We need the supports that carry a platform over the outer end of a pressing unit, one on each side of its air cylinder. Take the unit's centre line and the top of its bed as datum.

The bed has 11 mm holes for M10 screws at 75 and 145 mm from the centre line, 30 mm in from the bed's outer end. The platform's underside lies 115 mm above the bed and has the same holes. On one of the two units a guard screen mounts on the plane of the bed's outer end with M8 screws, 110 mm from the centre line, 25 and 95 mm up.

The cylinder is 75 mm square on the centre line, and the bed's edge is at 190 mm. The platform presses the pair down with only about 85 N, but it must stand rigidly: it also steadies the top of the upright plate that the cylinder is bolted to. The cylinder thrusts outward on that plate with 1870 N, 75 mm above the bed, so the platform pushes the tops of the pair outward with about 1.2 kN. Dry factory air. Four a year.

The outward push is the larger load: 1870 x 75 / 115 = 1220 N on a pair, or 610 N on each block, 115 mm up. That bends the 60 x 120 mm foot with 70 Nm, about 1 MPa, and pulls each of its two screws with about 1.2 kN, far below the preload of an M10. So strength decides nothing; the block has to be stiff, square and quick to make. I saw it from 6061 flat bar and face it to the 115 mm height, then anodise it black.

It is 60 mm along the unit and 120 mm across, from 50 to 170 mm off the centre line. That leaves 12.5 mm beside the cylinder and puts each M10 screw's axis 25 mm from the nearest side. The 60 mm length centres on the holes, so the outer face comes flush with the bed's end and the screen lies flat on it.

Top and bottom each have two M10 threads, 24 mm deep, enough for a 40 mm screw through a 20 mm plate. Two M8 threads, 14 mm deep, take the screen. A solid block needs no welds or brackets, and at four pieces hollowing it out would cost more than the metal saved.

The model, in build123d:

```python
"""Portal block. Its origin is the middle of its foot, on the bed's top, 110 mm from the unit's centre line and 30 mm in from the bed's outer end; X points outward."""

import math
from build123d import *

UP = (0, 0, 1)
DOWN = (0, 0, -1)
RIGHT = (1, 0, 0)
BACK = (0, 1, 0)
PITCH = {4: 0.7, 5: 0.8, 6: 1, 8: 1.25, 10: 1.5, 12: 1.75, 16: 2}
TAP_DRILL = {4: 3.3, 5: 4.2, 6: 5, 8: 6.8, 10: 8.5, 12: 10.2, 16: 14}
PORTAL_H, PORTAL_L, PORTAL_Y = 115, 60, (50, 170)
PORTAL_SCREW_Y = (75, 145)
NOTCH_SCREEN_SCREWS = (25, 95)
CUT = Mode.SUBTRACT


def facing(point, way=UP, x=None):
    """A place at point whose Z runs along way."""
    return Plane(origin=point, z_dir=way, x_dir=x or (BACK if abs(Vector(way).X) > 0.9 else RIGHT)).location


def across(width):
    return (-width / 2, width / 2)


def slab(x, y, z, mode=Mode.ADD):
    """A block between the limits x, y and z."""
    with Locations(tuple(sum(v) / 2 for v in (x, y, z))):
        Box(*(abs(v[1] - v[0]) for v in (x, y, z)), mode=mode)


def drilled(points, way, d, depth):
    """Holes at points on a face that looks along way."""
    with Locations(*[facing(p, way) for p in points]):
        Cylinder(d / 2, depth, align=(Align.CENTER, Align.CENTER, Align.MAX), mode=CUT)


def tapped(points, way, d, depth):
    """Blind threads, drilled three pitches deeper."""
    drilled(points, way, TAP_DRILL[d], depth + math.ceil(3 * PITCH[d]))
    drilled(points, way, d, depth)


middle = sum(PORTAL_Y) / 2
with BuildPart() as part:
    slab(across(PORTAL_L), across(PORTAL_Y[1] - PORTAL_Y[0]), (0, PORTAL_H))
    for z, way in ((0, DOWN), (PORTAL_H, UP)):
        tapped([(0, y - middle, z) for y in PORTAL_SCREW_Y], way, 10, 24)
    tapped([(PORTAL_L / 2, 0, z) for z in NOTCH_SCREEN_SCREWS], RIGHT, 8, 14)

result = part.part
```
